Low on each flank of a sweeper a cover hides the roller, and it comes off for work on the roller and its drive. We need 400 a year. Distances are ahead of the rear axle, and heights above the ground.

Above it lies a side panel. Its lower edge is at 312 mm from 1,006 to 194 mm ahead, then rises on a 394 mm radius; the seam is 14 mm. At the rear it meets a round wheel cover of 168 mm radius about the axle, 150 mm high, and a corner panel that starts 75 mm ahead. Soft bristles normally rise to about 84 mm beneath it. M5 nuts wait in the frame at 976, 597 and 206 mm ahead at a height of 281, at 206 ahead and 243 high, and at 1,000 and 224 ahead, 108 high. Two ultrasonic sensors in rubber sleeves press into slots of 50 × 24 mm, 919 and 271 mm ahead at 248 mm. Feet and kerbs will knock it.

A flat piece without bends fits both flanks, because it can be turned over to neither side's disadvantage: all its holes and edges go straight through. I cut it from 2 mm 5052, which won't rust when a kerb scrapes the powder coat.

It runs from 1,016 to 77 mm ahead of the axle. The upper edge keeps the 14 mm seam, and at the rear it climbs with the panel's curve in a small ear. A radius of 170 mm leaves 2 mm round the wheel cover. The lower edge is at 85 mm, just above the bristles.

Six 5.5 mm holes take the M5 screws from outside, so a hex key is enough to undo it. The two sensors' cables still tie it to the machine, and must be disconnected before it is lifted away. The lower screws are 776 mm apart, and between them the sheet can flex when it is kicked. I accept that, since a folded edge would make a left and a right piece.

The part in FreeCAD (millimetres):

```python
"""Skirt in side view: x points to the rear, with the rear axle at x = 606, and y is the height above the ground."""

import math
import FreeCAD as App
import Part
from FreeCAD import Vector

CLEAR = {3: 3.4, 4: 4.5, 5: 5.5, 6: 6.6, 8: 9, 10: 11, 12: 13.5}  # clearance holes
SKIN = 2
PANEL_REAR, PANEL_REAR_R = (412, 706), 394
SEAM = 14
SKIRT_FRONT, SKIRT_LOW, SKIRT_TOP, SKIRT_SEAM = -410, 85, 298, 530
SKIRT_SCREWS = [(-370, 281), (9, 281), (400, 281), (400, 243), (-394, 108), (382, 108)]
SONAR_X, SONAR_Z, SONAR_SIZE = (-313, 335), 248, (54, 28)
ARCH_R = 168
AXLE_X = 606
AXLE_Z = 150


def line(a, b):
    return Part.LineSegment(Vector(*a), Vector(*b)).toShape()


def arc(a, b, c):
    return Part.Arc(Vector(*a), Vector(*b), Vector(*c)).toShape()


def plate(edges):
    return Part.Face(Part.Wire(edges)).extrude(Vector(0, 0, SKIN))


def panel_edge(x):
    """The height of the seam below the rounded rear of the side panel."""
    return PANEL_REAR[1] - math.sqrt((PANEL_REAR_R + SEAM) ** 2 - (x - PANEL_REAR[0]) ** 2)


def slot(x, y, length, width):
    r = width / 2
    x0, x1 = x - length / 2 + r, x + length / 2 - r
    return plate([
        line((x0, y - r), (x1, y - r)),
        arc((x1, y - r), (x1 + r, y), (x1, y + r)),
        line((x1, y + r), (x0, y + r)),
        arc((x0, y + r), (x0 - r, y), (x0, y - r)),
    ])


front, rear = SKIRT_FRONT, SKIRT_SEAM - 1
corner = 3
mid = corner * (1 - math.sqrt(0.5))
arch = ARCH_R + 2

# where the wheel arch meets the lower edge and the rear edge
arch_low = (AXLE_X - math.sqrt(arch ** 2 - (AXLE_Z - SKIRT_LOW) ** 2), SKIRT_LOW)
arch_high = (rear, AXLE_Z + math.sqrt(arch ** 2 - (AXLE_X - rear) ** 2))

panel_start = (PANEL_REAR[0], SKIRT_TOP)
panel_mid = ((PANEL_REAR[0] + rear) / 2, panel_edge((PANEL_REAR[0] + rear) / 2))
panel_end = (rear, panel_edge(rear))

skirt = plate([
    line((front + corner, SKIRT_LOW), arch_low),
    arc(arch_low, (AXLE_X - arch, AXLE_Z), arch_high),
    line(arch_high, panel_end),
    arc(panel_end, panel_mid, panel_start),
    line(panel_start, (front + corner, SKIRT_TOP)),
    arc((front + corner, SKIRT_TOP), (front + mid, SKIRT_TOP - mid), (front, SKIRT_TOP - corner)),
    line((front, SKIRT_TOP - corner), (front, SKIRT_LOW + corner)),
    arc((front, SKIRT_LOW + corner), (front + mid, SKIRT_LOW + mid), (front + corner, SKIRT_LOW)),
])

cutters = [Part.makeCylinder(CLEAR[5] / 2, SKIN, Vector(x, y, 0)) for x, y in SKIRT_SCREWS]
cutters += [slot(x, SONAR_Z, SONAR_SIZE[0] - 4, SONAR_SIZE[1] - 4) for x in SONAR_X]

result = skirt.cut(cutters)
Part.show(result)
```
